- 20,000 a year, for a screw-together robot kit.
- It stands one upright strut of the robot's tail on a flat perforated plate.
- Datum: the robot's centre line, on the plate's surface, at the front row of screws. Left and rear are positive.
- Plate: M4 holes on an 8 mm grid; the screws used are 24 and 32 mm to the left, in the front row.
- Strut: a flat strip whose inner face stands 11.5 mm left of the centre line. It starts 3.8 mm above the plate. M4 screws cross it in the front row, at heights of 8 and 24 mm.
- A second foot fills the space right of the centre line.
- Load: 10 N up, acting 63 mm ahead of the front row.

Two faces at right angles, each with M4 screws, call for an L bracket. It is 2 mm 5052-H32, blanked and bent at an inside radius of 2 mm. The upright leg lies inside the strut, and the flat leg runs outward beneath it. At the strut's lower end, 3.8 mm up, the bend's curve stands out by only 0.01 mm, so the strut lies flat.

Each leg has six holes in a triangle on the 8 mm grid, with the unused corner cut away. Besides the screws named, this leaves places for other builds. The flat leg's three holes beside the bend are of less use: the curve begins 2.5 mm from their middles, so a screw head, 7.4 mm across, or an M4 nut would ride up on it.

The lift tips the foot back about its screws, so the flat leg runs 20 mm behind them to press on the plate. Along the front row, three holes leave 9.9 mm of metal: 10 N × 63 mm / 6.6 mm³ = 95 MPa, half the yield.

The flat leg's first holes end only 0.4 mm from the bend, and the upright leg's lowest holes 1.9 mm, where two thicknesses, 4 mm, are usual. Pierced in the blank they would stretch, so both rows are drilled after bending.

The model, in FreeCAD:

```python
"""Left tail foot. Triangular L bracket of 3 x 3 x 3 holes; x is the robot's, and y = 0 is its front row."""

import math

import FreeCAD as App
import Part
from FreeCAD import Vector

GRID = 8  # toy-brick pitch
EDGE = GRID / 2
HOLE_D = 4.2
SHEET = 2
BEND_R = 2
CORNER_R = 2
TAIL_X = 11.5


def outline(points, radius=0):
    """A polygon with round corners; a point may name its own radius as a third number."""
    corners = [Vector(p[0], p[1], 0) for p in points]
    rounds = []
    for i, p in enumerate(points):
        at = corners[i]
        r = p[2] if len(p) > 2 else radius
        if not r:
            rounds.append([at])
            continue
        back = (corners[i - 1] - at).normalize()
        ahead = (corners[(i + 1) % len(corners)] - at).normalize()
        half = back.getAngle(ahead) / 2
        setback = r / math.tan(half)
        middle = at + (back + ahead).normalize() * (r / math.sin(half) - r)
        rounds.append([at + back * setback, middle, at + ahead * setback])
    edges = []
    for a, b in zip(rounds, rounds[1:] + rounds[:1]):
        if len(a) == 3:
            edges.append(Part.Arc(*a).toShape())
        edges.append(Part.LineSegment(a[-1], b[0]).toShape())
    return Part.Face(Part.Wire(edges))


def flange(plane, points, holes=(), t=SHEET, hole_d=HOLE_D):
    """A flat, perforated leg of a sheet piece."""
    leg = outline(points, CORNER_R).extrude(Vector(0, 0, t))
    if holes:
        leg = leg.cut([Part.makeCylinder(hole_d / 2, t + 2, Vector(x, y, -1)) for x, y in holes])
    return leg.transformed(plane.toMatrix())


start, reach, rise = TAIL_X + BEND_R, 2 * GRID + EDGE, SHEET + BEND_R
corner = [(i, j) for i in range(3) for j in range(3 - i)]

foot = flange(App.Placement(),
              [(start, -EDGE, 0), (2 * GRID + reach, -EDGE), (2 * GRID + reach, 2), (2 * GRID + 2, reach), (start, reach, 0)],
              [((2 + i) * GRID, j * GRID) for i, j in corner])

section = Part.Face(Part.makePolygon([
    Vector(start, -EDGE, 0),
    Vector(start, reach, 0),
    Vector(start, reach, SHEET),
    Vector(start, -EDGE, SHEET),
    Vector(start, -EDGE, 0),
]))
bend = section.revolve(Vector(start, 0, rise), Vector(0, 1, 0), 90)

# the upright leg: its x runs along y, its y along z
upright = App.Placement(Vector(start - rise, 0, rise), App.Rotation(Vector(1, 1, 1), 120))
low = GRID - rise
leg = flange(upright,
             [(-EDGE, 0, 0), (reach, 0, 0), (reach, low + 2), (2, low + reach), (-EDGE, low + reach)],
             [(j * GRID, low + i * GRID) for i, j in corner])

result = foot.multiFuse([bend, leg]).removeSplitter()
Part.show(result)
```
